Arms in pairs on a breaker's main shaft push the links that close its three poles. Please design one arm that suits all six places.

The shaft is 35 mm across. A 12 mm pin, 45 mm from the shaft's axis, joins the two arms of a pair and carries two links between them. Measured sideways from the pair's middle, the links' outer faces are at 11.5 mm, and the pin's head and clip leave room up to 16.75 mm. The pin must stand parallel to the shaft.

The middle pair is loaded most. A cam presses on its pin and drives the whole shaft from there, with up to 130 N m. The stroke takes about 40 ms, and the shaft turns by 40°.

Keep everything within 68 mm of the shaft's axis, where another shaft's spacers begin. That makes 12,000 arms a year.

At 12,000 a year a flat plate is worth a die, so the arm is blanked and pierced from S355, which also welds well to the shaft.

The cam's 130 N m at 45 mm make 2.9 kN on the middle pin, or 1.45 kN for each arm. With 5 mm of thickness the pin presses with 1,450 / (12 × 5) = 24 MPa. The same 5 mm fit between link and pin head, with 0.25 mm left so that the links run free.

The hub is 48 mm across round a 35.1 mm hole. From there the arm tapers to 26 mm at the pin, since the bending moment falls toward the tip; beside the shaft it gives about 30 MPa. The tip ends 58 mm from the axis, 10 mm inside the limit.

The arm is the same on both sides, so one blank serves left and right. The pin holes of each pair are reamed in line after welding, which makes the pin parallel to the shaft. Pierced at their finished 12 mm, they would leave the reamer nothing to cut, so the die pierces them at 11 mm, and the model shows them so. After welding, a core drill guided parallel to the shaft then opens both holes of a pair to 11.75 mm, which brings them in line and leaves the reamer 0.25 mm.

The model, in CadQuery:

```python
"""Pole arm."""

import math
import cadquery as cq

O = (0, 0)


def sin(angle):
    return math.sin(math.radians(angle))


def cos(angle):
    return math.cos(math.radians(angle))


def radial(centre, radius, angle):
    return centre[0] + radius * cos(angle), centre[1] + radius * sin(angle)


MAIN_D = 35
ARM_HUB_R, ARM_R, ARM_ANGLE = 24, 45, 190
ARM_PIN = radial(O, ARM_R, ARM_ANGLE)
PIN_D, PLATE_T = 12, 5
PIERCED_D = PIN_D - 1  # opened to PIN_D in line with its pair's other hole, after welding
TIP_R = 13

# A belt laid anticlockwise round the hub and the tip
spread = math.degrees(math.acos((ARM_HUB_R - TIP_R) / ARM_R))
arrive, leave = ARM_ANGLE + spread, ARM_ANGLE - spread

arm = (
    cq.Workplane("XY")
    .moveTo(*radial(O, ARM_HUB_R, arrive))
    .threePointArc(radial(O, ARM_HUB_R, ARM_ANGLE + 180), radial(O, ARM_HUB_R, leave))
    .lineTo(*radial(ARM_PIN, TIP_R, leave))
    .threePointArc(radial(ARM_PIN, TIP_R, ARM_ANGLE), radial(ARM_PIN, TIP_R, arrive))
    .close()
    .extrude(PLATE_T)
)

# Holes right through the piece, along z.
result = (
    arm.cut(cq.Workplane("XY").circle((MAIN_D + 0.1) / 2).extrude(PLATE_T))
    .cut(cq.Workplane("XY").pushPoints([ARM_PIN]).circle(PIERCED_D / 2).extrude(PLATE_T))
)
```
